The brush roll of a vacuum nozzle needs a stub axle at its free end, the end that the cleaner pulls out of its bearing to clear hair. Distances are from the end face of the roll's polypropylene core. The core has an 8 mm bore, 21 mm deep, and the axle stays in it for good. A ball bearing of 8 mm bore lies from 2 to 7 mm out, and a hole 10 mm wide leaves room behind it to 13.5 mm. A felt ring of 10.2 mm bore, from 0.5 to 2 mm out, wants a round surface to seal on. The roll turns at 1,500 rpm, may shift 2 mm away from the bearing, and presses with 12 N at most. It works in dust and some damp. 100 a year.

Damp dust and a bearing that must slide off by hand call for stainless steel, and 303 turns easily. The axle is turned in two chuckings.

The nose is 8 mm across and 20 long, to use nearly all of the core's bore. Plain, it would slip in that bore, so it is knurled, to about 8.3 mm over the crests, and bites in the plastic. The model shows it without the knurl, which the drawing calls for: straight, with a pitch of 0.6 mm, which lifts an 8 mm nose to that size. A collar 10.5 mm across and 0.4 long stops it at the core's face, and ends short of the felt. A collar 1.4 mm long would reach into the felt, but leave it once the roll has shifted by 0.9 mm; over the last 1.1 mm of the shift a gap of 1.1 mm round the journal would let hair into the bearing. A collar long enough to stay in the felt would strike the bearing. So the felt seals on a loose stainless ring, 10.5 mm across, 1 mm long and with a bore of 8.1 mm, which is asked of the nozzle's designer. The felt's 10.2 mm bore holds the ring, and the journal slides through it. At any shift that leaves a gap of only 0.07 mm a side, about the thickness of one hair. Without the ring the gap is 1.1 mm at every shift, so this axle mustn't go into a nozzle that lacks it.

The journal is 7.97 mm, 0.03 under the bearing's bore, so that the bearing slips on and off. It ends 11 mm out. If the roll shifts 2 mm inward, the journal still reaches 2 mm past the bearing. Both ends have 0.5 mm chamfers to find their holes.

Strength doesn't matter here: 12 N, 4.5 mm out, gives about 1 MPa. The bearing sets the diameter.

The model, in build123d:

```python
"""Tip axle."""

import math
from build123d import *

ADD = Mode.ADD


def outline(corners, plane=Plane.XY):
    """A closed sketch through corners (u, v) or (u, v, corner radius)."""
    points, edges, ends = [Vector(c[0], c[1]) for c in corners], [], []
    for k, point in enumerate(points):
        back, on = (points[k - 1] - point).normalized(), (points[(k + 1) % len(points)] - point).normalized()
        radius, half = corners[k][2] if len(corners[k]) > 2 else 0, math.radians(back.get_angle(on)) / 2
        leg = radius / math.tan(half)
        ends.append((point + back * leg, radius and point + (back + on).normalized() * (radius / math.sin(half) - radius), point + on * leg))
    for k, (start, middle, end) in enumerate(ends):
        if middle:
            edges.append(Edge.make_three_point_arc(start, middle, end))
        if (ends[(k + 1) % len(ends)][0] - end).length > 1e-5:
            edges.append(Edge.make_line(end, ends[(k + 1) % len(ends)][0]))
    return plane * Face(Wire(edges))


def turned(corners, mode=ADD, at=Location()):
    """Revolves corners (radius, z) about the z axis of that place."""
    plane = Plane(at)
    revolve(outline(corners, Plane(plane.origin, plane.x_dir, -plane.y_dir)), Axis(plane.origin, plane.z_dir), mode=mode)


def stub_axle(nose, collar, journal):
    """Its collar faces the brush core at z = 0. nose and journal are (diameter, length from z = 0): the first goes into the core."""
    (r, deep), (seat, length) = ((d / 2, run) for d, run in (nose, journal))
    return [(r - 0.5, -deep), (r, 0.5 - deep), (r, 0), (5.25, 0), (5.25, collar), (seat, collar), (seat, length - 0.5), (seat - 0.5, length)]


# The nose is knurled to about 8.3 over the crests. The collar ends short of the felt, which seals on a loose ring round the journal.
TIP_AXLE = stub_axle((8, 20), 0.4, (7.97, 11))

with BuildPart() as axle:
    turned([(0, TIP_AXLE[0][1]), *TIP_AXLE, (0, TIP_AXLE[-1][1])])

result = axle.part
```
